Chips sometimes fly back up a chipper's hopper. Something must hang across the mouth to catch them, yet let branches up to 75 mm thick through and close again behind them.

- It hangs plumb from a steel rail. Heights are below the rail's top, widths from the centre line.
- Four M5 screws at ±47 and ±141, 33 mm down, with a clamp bar over 10 to 46 mm.
- Clear width between the hopper's walls: 326 mm at 10 down, 280 at 220, 222 at 483, tapering evenly.
- The hopper's floor, sloping at 45 degrees, is met at about 484.

It sees rain, sun, sap and frost, and is bent aside thousands of times. 2,000 a year.

Springing back after every branch, out in the weather, points to rubber: 3 mm EPDM, cut in one stroke on a steel-rule die.

The sheet runs from 10 to 483 mm down, within 1 mm of the floor, so little can pass beneath. Its sides follow the hopper's taper with 3 mm clearance, or up to 10 mm just below the 220 mm mark, and the strips do not drag on the walls.

Five slits, 3 mm wide and 66 mm apart, leave four main strips 63 mm wide, the outer two narrowing toward the floor. A 75 mm branch pushes two or three aside while the rest stay down. The slits start 82 mm down, 36 mm below the clamp bar, and each ends in a 5.5 mm round hole so that it does not tear further. Outside the last slits, two narrow strips stop at 220 mm, where the taper leaves them under 4 mm wide.

The model, in CadQuery:

```python
"""Curtain."""

from math import atan, cos, degrees, radians, sin, sqrt
import cadquery as cq

SHEET = 1.5
PLATE = 4
M5_CLEAR = 5.5
FEED_ANGLE = 135
JOINT_AT = 338
MOUTH_AT = 886
WAIST = (168, 169)
MOUTH = (335, 353)
HANDLE_D = 30
HANDLE_W = 360
ROOF_L = 556
CURTAIN_T, CURTAIN_EDGE, CURTAIN_TOP, SLIT_TOP, SLIT_PITCH, SLIT_W = 3, 220, 10, 82, 66, 3
RAIL_T = 5
BAR_PITCH = 94
BAR_HOLES = 33


def pair(pitch, y=0):
    return [(-pitch / 2, y), (pitch / 2, y)]


WAIST_AT = JOINT_AT + PLATE
UPPER_L = MOUTH_AT - sqrt((HANDLE_D / 2) ** 2 - ((HANDLE_W - MOUTH[0]) / 2) ** 2) - WAIST_AT
UPPER_SLOPE = degrees(atan((MOUTH[1] - WAIST[1]) / UPPER_L))
CURTAIN_HOLES = pair(BAR_PITCH, -BAR_HOLES) + pair(3 * BAR_PITCH, -BAR_HOLES)
RAIL_AT = ROOF_L - 1
RAIL_H = WAIST[1] + RAIL_AT * sin(radians(UPPER_SLOPE)) - SHEET  # square to the hopper's floor
CURTAIN_L = int(RAIL_H / sin(radians(FEED_ANGLE)) - RAIL_T - CURTAIN_T)  # down to the hopper's floor


def symmetric(*points):
    """A polygon about the y axis, from the corners of its right half, upward."""
    return cq.Workplane("XY").polyline([*points, *[(-x, y) for x, y in reversed(points)]]).close()


def clear_half(drop):
    """Half the width inside the hopper, so far below the top of the curtain rail."""
    along = RAIL_AT * cos(radians(UPPER_SLOPE)) - drop * sin(radians(FEED_ANGLE))
    return (WAIST[0] + (MOUTH[0] - WAIST[0]) * along / UPPER_L) / 2 - SHEET


slits = [(k * SLIT_PITCH, -SLIT_TOP) for k in range(-2, 3)]
short, edge = CURTAIN_EDGE, 2 * SLIT_PITCH
curtain = (
    symmetric((clear_half(CURTAIN_L) - 3, -CURTAIN_L), (edge - 3, -short - 70), (edge - SLIT_W / 2, -short),
              (clear_half(short) - 3, -short), (clear_half(CURTAIN_TOP) - 3, -CURTAIN_TOP))
    .extrude(CURTAIN_T)
    .pushPoints([(x, y - CURTAIN_L / 2) for x, y in slits])
    .rect(SLIT_W, CURTAIN_L)
    .extrude(CURTAIN_T, combine="cut")
    .pushPoints(slits + CURTAIN_HOLES)
    .circle(M5_CLEAR / 2)
    .extrude(CURTAIN_T, combine="cut")
)

result = curtain
```
